On the exoskeleton's right thigh, a tube turns 8 degrees each way about a stub. Your part sits on the tube, carries the thigh brace and houses the centring spring. Datum: tube axis, z = 0 at the tube's top.

- Tube: 26.02 mm round down to z = -20, then a 20.96 mm square, its corners turned down to 24.1 mm across, to -31.5.
- Brace: flat face 17 mm inward; two M4 at z = -27.5, 13 mm ahead and behind. It brings 400 N rearward, 98 mm inward of the axis.
- Spring: 15 mm across, 36 long, crosswise, 30 mm behind the axis at z = 3.5. Up to 520 N.
- Fork on the stub: hub 31 mm; 5 mm plate from z = 1 to 6. At 8 degrees it must stop against faces 5 mm behind the axis, 17 to 25 mm to each side.
- Spring cover: underside at z = 6.2; M4 at 20.5 mm to each side of the axis.

Dry, indoors; 50 a year.

The brace twists the sleeve with 400 N × 98 mm = 39 Nm, so a round press fit alone is not enough. The bore is 26 mm for the tube's head and then a 21 mm square, which takes the twist by its shape.

I mill it in one from 7075-T6. The lower body is 31 mm round with a flat, 32 mm wide, for the brace. At the top a table 6.8 mm thick reaches back under the spring. Its pocket is 36 mm long between flat ends, so the spring rests there under preload until the fork lifts one end. The floor below it is 1.8 mm.

Two posts, 10 × 8 mm, rise beside the hub. At the stop the spring holds 15 Nm, and the other 24 Nm come on one post as 1.1 kN, about 17 MPa in shear. The cover's screws go down through these posts, which also keep it 0.2 mm clear of the fork.

CAD program (CadQuery, mm):

```python
"""Right thigh sleeve, drawn for the left leg and mirrored at the end. The tube's top lies at z = -68 here, and +x points rearward."""

import math
import cadquery as cq

SQUARE = (21, 21, 4.5)              # on the stub for the fork, and on the tube for the sleeve
FORK_TOP = -62
FORK_HUB = 31
CAGE_PLAY = 0.2
CAGE_BACK = 40.5
CAGE_HALF = 25
CAGE_SCREWS = [(0, -20.5), (0, 20.5)]
CENTRING_X, CENTRING_L, POST_HALF, SLEEVE_STEP, SLEEVE_END = 30, 36, 5, -74, -101
THRUST_Z = -67
TUBE_SQUARE = -88
TUBE_HEAD = 26
BRACE_Y = 17
BRACE_Z = -95.5
BRACE_SCREWS = (-13, 13)
SPRINGS = {"centring": (2.8, 15, 7.5, 43.1, CENTRING_L)}
PITCH = {4: 0.7}


def cage_shape(z0, z1):
    return (
        cq.Workplane("XY", origin=((CAGE_BACK - POST_HALF) / 2, 0, z0))
        .rect(CAGE_BACK + POST_HALF, 2 * CAGE_HALF)
        .extrude(z1 - z0)
        .edges("|Z")
        .fillet(3)
    )


def tapped(point, d, depth):
    """A threaded hole that opens towards +y, with its core drilled deeper."""
    core = d - PITCH[d]
    end = depth + 2.5 * PITCH[d]
    tip = end + core / 2 * math.tan(math.radians(20))
    return (
        cq.Workplane("XY", origin=point)
        .polyline([(0, 0), (d / 2, 0), (d / 2, -depth), (core / 2, -depth), (core / 2, -end), (0, -tip)])
        .close()
        .revolve(360, (0, 0), (0, 1))
    )


CENTRING_Z, CAGE_ROOM, CAGE_WIDTH = (THRUST_Z + FORK_TOP) / 2, SPRINGS["centring"][1] / 2 + 0.2, 14.4


def spring_pocket():
    """Half of the centring spring's cage; the cross cuts leave its seats flat."""
    return (
        cq.Workplane("XY", origin=(CENTRING_X, 0, CENTRING_Z))
        .rect(CAGE_WIDTH, CENTRING_L - 1)
        .extrude(-CAGE_ROOM)
        .pushPoints([(0, 2.1 - CENTRING_L / 2), (0, CENTRING_L / 2 - 2.1)])
        .slot2D(CAGE_WIDTH + 4.2, 4.2)
        .extrude(-CAGE_ROOM)
    )


def lower_body():
    """The tube's round wall, led tangentially out to the flat that carries the brace."""
    r, corner = 15.5, 2
    x, y = 16, BRACE_Y - corner
    angle = math.atan2(y, x) + math.asin((r - corner) / math.hypot(x, y))
    out_x, out_y = math.sin(angle), -math.cos(angle)
    return (
        cq.Workplane("XY", origin=(0, 0, SLEEVE_END))
        .moveTo(r * out_x, r * out_y)
        .lineTo(x + corner * out_x, y + corner * out_y)
        .tangentArcPoint((x, BRACE_Y), relative=False)
        .lineTo(-x, BRACE_Y)
        .tangentArcPoint((-x - corner * out_x, y + corner * out_y), relative=False)
        .lineTo(-r * out_x, r * out_y)
        .threePointArc((0, -r), (r * out_x, r * out_y))
        .close()
        .extrude(SLEEVE_STEP - SLEEVE_END)
    )


def make_left_thigh_sleeve():
    """Pressed onto the tube's head and square; it carries the brace and the centring spring, but none of the leg's load."""
    deck = THRUST_Z - CAGE_PLAY
    top = FORK_TOP + CAGE_PLAY

    table = (
        cage_shape(SLEEVE_STEP, deck)
        .union(cq.Workplane("XY", origin=(0, 0, SLEEVE_STEP)).circle(15.5).extrude(deck - SLEEVE_STEP))
        .edges("|Z")
        .edges(cq.selectors.BoxSelector(
            (-POST_HALF - 0.01, -16, SLEEVE_STEP), (-POST_HALF + 0.01, 16, deck)))
        .fillet(4.2)
    )
    inner, outer = FORK_HUB / 2 + 1.5, 30
    posts = cage_shape(deck, top).intersect(
        cq.Workplane("XY", origin=((POST_HALF - 9) / 2, 0, deck))
        .rarray(1, inner + outer, 1, 2)
        .rect(POST_HALF + 9, outer - inner)
        .extrude(top - deck)
    )
    sleeve = table.union(lower_body()).union(posts).cut(spring_pocket())

    tube_head = cq.Workplane("XY", origin=(0, 0, TUBE_SQUARE)).circle(TUBE_HEAD / 2).extrude(deck - TUBE_SQUARE)
    tube_square = (
        cq.Workplane("XY", origin=(0, 0, SLEEVE_END))
        .rect(*SQUARE[:2])
        .extrude(TUBE_SQUARE - SLEEVE_END)
        .edges("|Z")
        .fillet(SQUARE[2])
    )
    cage_screws = (
        cq.Workplane("XY", origin=(0, 0, SLEEVE_STEP))
        .pushPoints(CAGE_SCREWS)
        .circle(4 / 2)
        .extrude(top - SLEEVE_STEP)
    )
    sleeve = sleeve.cut(tube_head).cut(tube_square).cut(cage_screws)
    for x in BRACE_SCREWS:
        sleeve = sleeve.cut(tapped((x, BRACE_Y, BRACE_Z), 4, 8.1))
    return sleeve


result = make_left_thigh_sleeve().mirror("XZ")
```
